Design the cutting blade of a smoothing plane. It lies bevel down on a 45 degree bed. Distances run up the bed from the line where the bed meets the sole.

The bed supports it from 4.5 mm upwards. A clamp presses it through a chipbreaker at 9.5 and 101.7 mm, with about 400 N each. These stand through it or reach into it from below: a 7 mm screw at 56, a lug 7 mm wide at 92, a 10.3 mm disc at 106.5 that pushes it sideways, and a 5.3 mm rivet head at 116. The chipbreaker is held on top by a screw at 74 with a 16 mm head underneath; it must slide along the blade, and come off without the screw being taken out. Its nose is arched, and rests on the blade 1 mm behind the edge and again from 22.3 mm upwards.

The blade moves 2 mm down and 3 mm up, and tilts 1.1 degrees. Owners swap it with trade blades 44.5 mm wide, about 180 long, slotted 11 mm. The cut is up to 150 N; the edge needs 58 to 62 HRC and must hone on ordinary stones. Yearly need: 30,000.

One 11 mm slot clears every piece on the centre line and lets the chipbreaker slide. At its lower end I open it to a 17 mm eye, so the 16 mm screw head passes once the chipbreaker has been slid down to it. From edge to eye there are about 30 mm of steel. The slot runs up to 160 mm, so a blade shortened by honing can still move down past the rivet at 116.

The material is O1 tool steel, which hardens to 60 HRC and hones easily. At 30,000 a year it is pierced and blanked from strip, hardened, then ground on both faces and the bevel, which removes scale and distortion.

The ground thickness is 2.1 mm. The edge overhangs the bed by 6.6 mm, and 106 N square to the blade bends it with 0.7 N·m, or 21 MPa. The clamp adds more: up to 400 × 12.8 / 23.4 = 220 N comes down at the chipbreaker's nose, 5.6 mm out from the bed, which is 1.2 N·m. Together they make 1.9 N·m and about 60 MPa, which is little for hardened O1. A 1.2 mm blade would spring (2.1 / 1.2)³ = 5 times as far. The bevel is 25 degrees, which leaves 20 degrees of clearance behind the edge. The top corners are cut back to 32 mm.

CAD program (FreeCAD, mm):

```python
"""Blade."""

from math import radians, tan

import FreeCAD as App
import Part
from FreeCAD import Vector

BLADE_W, BLADE_T, BLADE_TOP, BLADE_SHOULDER, BLADE_TOP_W, BEVEL = 44.5, 2.1, 181, 162, 32, 25
EDGE = -BLADE_T  # the edge is level with the sole
SLOT_W, SLOT_END = 11, 160
EYE_AT, EYE_D = 36, 17  # the eye passes the head of the chipbreaker screw
BLADE_PLAN = [(EDGE, BLADE_W / 2), (BLADE_SHOULDER, BLADE_W / 2), (BLADE_TOP, BLADE_TOP_W / 2)]


def both_sides(half):
    """The corners of a shape that is symmetric about x, from those of its upper half."""
    return [(x, -y) for x, y in half] + half[::-1]


def prism(points, direction):
    """The polygon through the points, extruded along the direction."""
    return Part.Face(Part.makePolygon(points + points[:1])).extrude(direction)


def upright_edges(shape, x):
    """The edges along z that stand at x."""
    return [
        e for e in shape.Edges
        if e.BoundBox.ZLength > BLADE_T / 2 and abs(e.CenterOfMass.x - x) < 1
    ]


blade = prism([Vector(x, y, 0) for x, y in both_sides(BLADE_PLAN)], Vector(0, 0, BLADE_T))
blade = blade.makeFillet(5, upright_edges(blade, BLADE_SHOULDER))  # the shoulders
blade = blade.makeFillet(2, upright_edges(blade, BLADE_TOP))  # the top corners

# the slot runs from the middle of the eye to its round end
r = SLOT_W / 2
a, b = Vector(EYE_AT, -r, 0), Vector(SLOT_END - r, -r, 0)
c, d = Vector(SLOT_END - r, r, 0), Vector(EYE_AT, r, 0)
slot_outline = Part.Wire([
    Part.LineSegment(a, b).toShape(),
    Part.Arc(b, Vector(SLOT_END, 0, 0), c).toShape(),
    Part.LineSegment(c, d).toShape(),
    Part.LineSegment(d, a).toShape(),
])
slot = Part.Face(slot_outline).extrude(Vector(0, 0, BLADE_T))
eye = Part.makeCylinder(EYE_D / 2, BLADE_T, Vector(EYE_AT, 0, 0))
bevel = prism(
    [
        Vector(EDGE, -BLADE_W, BLADE_T),
        Vector(EDGE, -BLADE_W, 0),
        Vector(EDGE + BLADE_T / tan(radians(BEVEL)), -BLADE_W, 0),
    ],
    Vector(0, 2 * BLADE_W, 0),
)

result = blade.cut(slot).cut(eye).cut(bevel)
Part.show(result)
```
